- Closes the right side and right half of the top of a water chiller's cabinet, and comes off for service.
- Datum: x rearward from the cabinet's front edge, y leftward from its centre, z from the floor. The rear panel's face is at x 724, the floor pan's underside at z 78.
- Frame face at y −240.8, with M5 threads at x 20 (z 181, 410, 536, 882) and x 710 (z 181, 410, 536, 889). One more at x 713, y −16, in a flange at z 978.8 that starts at x 702. The cabinet holds 230 V wiring, and the screws earth this cover to the frame, on seats free of paint.
- A front moulding surrounds the top corner: radius 60 about x 60, z 905. The top starts at x 62; the moulding's support reaches x 92 below it.
- The left cover's flange stands at y 0.2, lined with 0.4 felt, and turns under this cover at z 957.
- Below z 530 a fan blows 1,500 m³/h rearward. It leaves through 43,000 mm² of rear holes and equally through both sides. Above, a pump motor gives off heat.
- No 12 mm finger may enter.
- 1,500 a year.

This cover is a large skin that must let air out and keep fingers in the room. I cut it from 1.2 mm steel, press the louvres with one small tool, fold it, mask the screws' seats and powder-coat it. At 1,500 a year that needs no blanking die. The seats stay bare so that the screws earth the cover; with paint there, a loose mains wire could make it live.

Of 225 louvres, 118 lie behind the fan. Each leaves a gap of 3.8 by about 41, or 155 mm², so they open 18,300 mm². With the opposite side and the rear that makes 80,000 mm², and the air leaves at 0.417 / 0.080 = 5.2 m/s. A 12 mm finger can't pass 3.8. The hoods are pressed inward, so none stands out to catch when the unit is rolled. Their mouths face forward, into the fan's stream. The other 107 vent the upper floor.

On the centre line a flange 20 deep stiffens the top's free edge. It runs only from x 100 to 675, clear of the front support and the rear flange. The screw holes are 6 for M5, which takes up folding error over nine screws.

CAD program (CadQuery, mm):

```python
"""Right cover."""

import math
import cadquery as cq

LENGTH, HALF, TOP, SKIRT = 724, 242, 980, 75
COVER_T = 1.2
POST = HALF - COVER_T
BROW = 907
CORNER_R = 60
SEAM = 0.2
TOP_X = 62
GUTTER = (100, 675)
FRONT_SCREWS = [(20, z) for z in (181, 410, 536, 882)]
REAR_SCREWS = [(710, z) for z in (181, 410, 536, 889)]
TOP_SCREW = (713, 16)
LOUVRE_L, LOUVRE_W, LOUVRE_H, LOUVRE_PITCH, LOUVRE_ROW = 47, 11.6, 5, 13.45, 53.5
RIGHT_LOUVRES = [(409, 953, (17, 17)), (517, 799, (12,) * 4), (78, 686, (25,)), (384, 444, (18,) + (20,) * 5)]


def block(xs, ys, zs):
    size = [abs(b - a) for a, b in (xs, ys, zs)]
    return cq.Workplane("XY").box(*size, centered=False).translate((min(xs), min(ys), min(zs)))


def louvre_spots(groups):
    """The middle of each louvre's cut edge, as (x, z)."""
    return [
        (x + k * LOUVRE_PITCH, top - LOUVRE_L / 2 - row * LOUVRE_ROW)
        for x, top, rows in groups
        for row, count in enumerate(rows)
        for k in range(count)
    ]


bend = 2 + COVER_T + SEAM
ridge = LOUVRE_L / 2 - LOUVRE_H
hood = (
    cq.Workplane("XY", origin=(0, 0, -LOUVRE_L / 2))
    .polyline([(0, 0), (LOUVRE_W, 0), (0, LOUVRE_H)])
    .close()
    .extrude(LOUVRE_L)
    .intersect(
        cq.Workplane("YZ")
        .polyline([(0, -LOUVRE_L / 2), (0, LOUVRE_L / 2), (LOUVRE_H, ridge), (LOUVRE_H, -ridge)])
        .close()
        .extrude(LOUVRE_W)
    )
)

sheet = (
    block((0, LENGTH), (-HALF, -SEAM), (SKIRT, TOP))
    .edges("|X and >Z")
    .fillet(2 + COVER_T)
    .faces("<Z or <X or >X")
    .shell(-COVER_T)
    .cut(block((0, LENGTH), (-bend, 20), (SKIRT - 10, TOP - 20)))
)

# The centre flange stops short of both ends, with relief slits
for cut, flat in (
    ((0, GUTTER[0]), (0, GUTTER[0] - COVER_T)),
    ((GUTTER[1], LENGTH), (GUTTER[1] + COVER_T, LENGTH)),
):
    sheet = sheet.cut(block(cut, (-bend, 20), (TOP - 30, TOP)))
    sheet = sheet.union(block(flat, (-bend, -SEAM), (TOP - COVER_T, TOP)))

# Round corner under the bezel
corner = (
    cq.Workplane("XZ")
    .moveTo(0, BROW - 2)
    .threePointArc(
        (CORNER_R * (1 - math.sqrt(0.5)), BROW - 2 + CORNER_R * math.sqrt(0.5)),
        (CORNER_R, BROW - 2 + CORNER_R),
    )
    .lineTo(TOP_X, BROW - 2 + CORNER_R)
    .lineTo(TOP_X, TOP)
    .lineTo(0, TOP)
    .close()
    .extrude(HALF)
)
sheet = sheet.cut(corner)

sheet = sheet.cut(cq.Workplane("XZ").pushPoints(FRONT_SCREWS + REAR_SCREWS).circle(6 / 2).extrude(HALF))
sheet = sheet.cut(
    cq.Workplane("XY", origin=(0, 0, TOP)).moveTo(TOP_SCREW[0], -TOP_SCREW[1]).circle(6 / 2).extrude(-COVER_T)
)

# Louvres, pressed inward
hoods = (
    cq.Workplane("XY")
    .pushPoints([(x, 0, z) for x, z in louvre_spots(RIGHT_LOUVRES)])
    .eachpoint(lambda loc: hood.val().moved(loc))
)
sheet = sheet.union(hoods.translate((0, -POST, 0)), clean=False)
sheet = sheet.cut(hoods.translate((0, -HALF, 0)), clean=False)

result = sheet
```
